A robot's foot is closed from below by this part, which also carries the controller and sheds braking heat. The foot has a recess 80.4 mm across and 4.1 mm deep around a 66 mm opening, with four M2.5 threads on a 73 mm circle at 0°, 90°, 180° and 270°; a gasket takes 0.8 mm of the depth, and nothing may touch the stand below. A 64 mm circuit board stands 10 mm above on four M2 studs, 3 mm long, on a 56 mm circle at 45° to those threads. Two resistors, 5 mm thick, are held by M3 × 8 screws at x = ±9, y = −4.5 from the centre. They take 440 W in short bursts, about 16 J when a full load is stopped. Yearly need: 1,500, for dusty and splashed workshops.

The plate must conduct heat, hold threads and stay flat on a gasket. A disc of 5052 aluminium, 80 mm across and 3 mm thick, does all three. It is laser cut, then drilled, tapped and tumbled, with no tooling to pay for.

With the 0.8 mm gasket, 3 mm of plate leaves its face 0.3 mm above the stand. The four M2.5 screws are countersunk so that their heads stay within it.

The same 3 mm takes the full length of the M2 studs, and the last 3 mm of the M3 × 8 screws after 5 mm of resistor, so nothing pokes out below. The disc weighs about 40 g and stores 36 J/K, so a 16 J stop warms it by less than half a degree.

The model, in CadQuery:

```python
"""Bottom plate."""

import cadquery as cq

CLEARANCE = {2: 2.4, 2.5: 2.9, 3: 3.4, 4: 4.5, 5: 5.5, 6: 6.6}
SUNK_HEAD = {2: 4.48, 2.5: 5.6, 3: 6.72}  # ISO 10642
BOARD_SCREW = 2
BOTTOM_D = 80
BOTTOM_T = 3
BOTTOM_PCD = 73
BOTTOM_SCREWS = 4
CONTROLLER_PCD = 56
CONTROLLER_POSTS = 4
RESISTORS = ((-9, -4.5), (9, -4.5))
RESISTOR_SCREW = 3

plate = (
    cq.Workplane("XY")
    .circle(BOTTOM_D / 2)
    .extrude(BOTTOM_T)
    .faces("<Z")
    .workplane(origin=(0, 0, 0))
    .polarArray(BOTTOM_PCD / 2, 0, 360, BOTTOM_SCREWS)
    .cskHole(CLEARANCE[2.5], SUNK_HEAD[2.5], 90)
    .faces(">Z")
    .workplane(origin=(0, 0, 0))
    .polarArray(CONTROLLER_PCD / 2, 180 / CONTROLLER_POSTS, 360, CONTROLLER_POSTS)
    .hole(BOARD_SCREW)
    .faces(">Z")
    .workplane(origin=(0, 0, 0))
    .pushPoints(RESISTORS)
    .hole(RESISTOR_SCREW)
)

result = plate
```
